This lid closes the sensor box on a robot's gripper. The base below is 115 x 76 mm with 6.5 mm corners. Take the middle of the joint as datum.

- Four M3 screws at x = ±51, y = ±31.5 pass through lid and base, 10 mm deep, into a tapped plate 4 mm thick. The heads must not stand out.
- Six sockets, 10 mm in diameter, rise from the board to 16 mm above the joint, at y = -27 and 15 mm pitch, centred on x = 0.
- A separate terminal cover, 88 x 29 mm with 4 mm corners, drops in at y = 19 and snaps under an edge 2 mm thick.

Fitters check the board by eye without opening the box. The sockets are anchored to the board, so plugs put no load on the lid, but it gets knocked. Keep it under 12 mm high, so that the plugs' nuts stay in reach. 300 a year.

The board must be seen and the lid gets knocked, which points to clear polycarbonate. It is injection moulded as a tray, 11 mm high with walls of about 2 mm and 1 degree of draft, parted at its rim.

The sockets stand about 5 mm above the top. Their holes are 10.5 mm, so the lid drops over all six without forcing them. The opening for the terminal cover is 88.4 x 29.4 mm, and its edge is the plain 2 mm top that the cover snaps under.

The screws sit in deep wells whose floors are only 2.4 mm above the joint. Heads are well below the top, and the clamping force goes straight into the base's corners instead of bending the lid. An M3 x 16 then passes 2.4 mm of lid and 10 mm of base and takes 3.6 mm of thread in the plate. The room inside is cut back at the corners to leave solid blocks round the wells.

The part in FreeCAD (millimetres):

```python
"""Box lid."""

import math

import FreeCAD as App
import Part
from FreeCAD import Vector

CLEAR = {2: 2.4, 3: 3.4, 4: 4.5, 5: 5.5}
BOX_L = 115
BOX_W = 76
BOX_R = 6.5
WALL = 2
DRAFT = 1
LID_H = 11
WELL_D = 6.6
WELL_FLOOR = 2.4
CORNER_BLOCK = 5.2
BOX_SCREW_X, BOX_SCREW_Y = BOX_L / 2 - BOX_R, BOX_W / 2 - BOX_R
INPUTS = 6
INPUT_PITCH = 15
INPUT_Y = -27
SOCKET_D = 10
COVER_L = 88
COVER_W = 29
COVER_R = 4
COVER_Y = 19
BOX_SCREWS = [(x, y) for x in (-BOX_SCREW_X, BOX_SCREW_X) for y in (-BOX_SCREW_Y, BOX_SCREW_Y)]
INPUT_X = [(k - (INPUTS - 1) / 2) * INPUT_PITCH for k in range(INPUTS)]


def rounded_wire(corners, radii, z):
    """Closed outline at height z with square corners rounded to the given radii."""
    points = [Vector(x, y, z) for x, y in corners]
    arcs = []
    for i, (p, r) in enumerate(zip(points, radii)):
        back = (points[i - 1] - p).normalize()
        ahead = (points[(i + 1) % len(points)] - p).normalize()
        middle = p + (back + ahead) * (r * (1 - math.sqrt(0.5)))
        arcs.append((p + back * r, middle, p + ahead * r))
    edges = []
    for i, (start, middle, end) in enumerate(arcs):
        edges.append(Part.Arc(start, middle, end).toShape())
        edges.append(Part.LineSegment(end, arcs[(i + 1) % len(arcs)][0]).toShape())
    return Part.Wire(edges)


def rounded_rectangle(length, width, radius, z=0):
    """Rounded rectangle centred on the Z axis."""
    x, y = length / 2, width / 2
    return rounded_wire([(x, -y), (x, y), (-x, y), (-x, -y)], [radius] * 4, z)


def box_room(inset=0, z=0):
    """Plan of the box's inside, between its four corner blocks."""
    x_out, y_out = BOX_L / 2 - WALL - inset, BOX_W / 2 - WALL - inset
    x_in, y_in = BOX_SCREW_X - CORNER_BLOCK - inset, BOX_SCREW_Y - CORNER_BLOCK - inset
    corners = [
        (x_out, -y_in), (x_out, y_in), (x_in, y_in),
        (x_in, y_out), (-x_in, y_out), (-x_in, y_in),
        (-x_out, y_in), (-x_out, -y_in), (-x_in, -y_in),
        (-x_in, -y_out), (x_in, -y_out), (x_in, -y_in),
    ]
    return rounded_wire(corners, [1 - inset, 1 - inset, 3.5 + inset] * 4, z)


def fillet_top(solid, height, radius):
    """Round the edges that lie at the given height."""
    edges = [e for e in solid.Edges if all(abs(v.Z - height) < 0.01 for v in e.Vertexes)]
    return solid.makeFillet(radius, edges)


def box_half(height, well_floor):
    """A tray with its rim on z = 0 and its closed side up."""
    slope = math.tan(math.radians(DRAFT))

    inset = height * slope
    half = Part.makeLoft([
        rounded_rectangle(BOX_L, BOX_W, BOX_R),
        rounded_rectangle(BOX_L - 2 * inset, BOX_W - 2 * inset, BOX_R - inset, height),
    ], True, True)
    half = fillet_top(half, height, 1.2)

    depth = height - WALL
    room = Part.makeLoft([box_room(), box_room(depth * slope, depth)], True, True)
    half = half.cut(fillet_top(room, depth, 0.6))

    for x, y in BOX_SCREWS:
        half = half.cut(Part.makeCone(WELL_D / 2, WELL_D / 2 + 0.2, height - well_floor, Vector(x, y, well_floor)))
        half = half.cut(Part.makeCone(CLEAR[3] / 2, CLEAR[3] / 2 + 0.06, well_floor, Vector(x, y, 0)))
    return half


lid = box_half(LID_H, WELL_FLOOR)

# openings run 1 mm past both sides of the top wall
open_z = LID_H - WALL - 1
open_h = WALL + 2
for x in INPUT_X:
    lid = lid.cut(Part.makeCylinder(SOCKET_D / 2 + 0.25, open_h, Vector(x, INPUT_Y, open_z)))

cover = Part.Face(rounded_rectangle(COVER_L + 0.4, COVER_W + 0.4, COVER_R, open_z))
cover = cover.extrude(Vector(0, 0, open_h)).translated(Vector(0, COVER_Y, 0))
lid = lid.cut(cover)

result = lid
Part.show(result)
```
